A servo in the dry hull of a model submarine moves the rudder outside through a straight pushrod. Design that rod, one per boat, 120 a year.

Its two end fittings have their pivots 136 mm apart and reach 8.5 mm from the pivot towards the rod. They will be tapped to suit you. The outer one needs a lock nut and some adjustment. At each pivot a link pulls 3.35 mm beside the rod's line. At full throw the inner link also stands 12° askew, and loads the rod's end with 11 N at right angles to that offset.

The rod slides 8.5 mm each way. It passes a sealed gland, whose inner end is 22 mm from the inner pivot at mid travel, and a guide hole in the tail, 22 mm from the outer pivot. Seals and hole will be sized to the rod. A stalled servo pushes with 31 N at mid travel and up to 53 N at full throw. One end works in pool water.

Stiffness comes first. A 2 mm stainless rod, 136 mm between pivots, would buckle at π² x 193,000 x 0.785/136² = 81 N even without its guides, against 53 N. At 1.5 mm it would be 26 N. Grade 316 keeps the sealed surface smooth in chlorinated water.

The rod is 128 mm long, so each end stops 4 mm short of its pivot and has 4.5 mm of thread in its fitting. The M2 threads are 7.5 mm long. That leaves 3 mm outside the fitting for a lock nut and adjustment. At full travel the thread still stops 2 mm short of the gland and of the guide hole, so it never scrapes a seal in use. One thread must pass through the seals when the rod is fitted: smooth its tip and crests, fill it with grease and ease it through.

The weak spot is the thread. At full throw the offset link bends it with 53 x 3.35 = 178 N mm. The side force adds 11 x 11.5 = 127 N mm where the inner thread ends, at right angles to the first. Together they make √(178² + 127²) = 219 N mm, about 660 MPa in the 1.5 mm core. The stock must therefore be hard cold-drawn, with a yield strength of at least 800 MPa.

The part in build123d (millimetres):

```python
"""Rudder rod."""

from build123d import *

RUDDER_X = -112
PLANE_X = -130
ROD_D = 2
ROD_THREAD = 4.5
ROD_END = (5, 11, 2.5)  # square, length, pivot from the tip
LINK_L = 18
SERVO_X = 60
BOTTOM = (Align.CENTER, Align.CENTER, Align.MIN)
ROD_SEAT = ROD_END[1] - ROD_END[2] - ROD_THREAD  # from a rod end's pivot to the rod's tip
ROD_FORE_X = SERVO_X - LINK_L - ROD_SEAT
RUDDER_ROD_L, PLANE_ROD_L = (ROD_FORE_X - (x + LINK_L + ROD_SEAT) for x in (RUDDER_X, PLANE_X))

with BuildPart() as rod:
    Cylinder(ROD_D / 2, RUDDER_ROD_L, align=BOTTOM)

result = rod.part
```
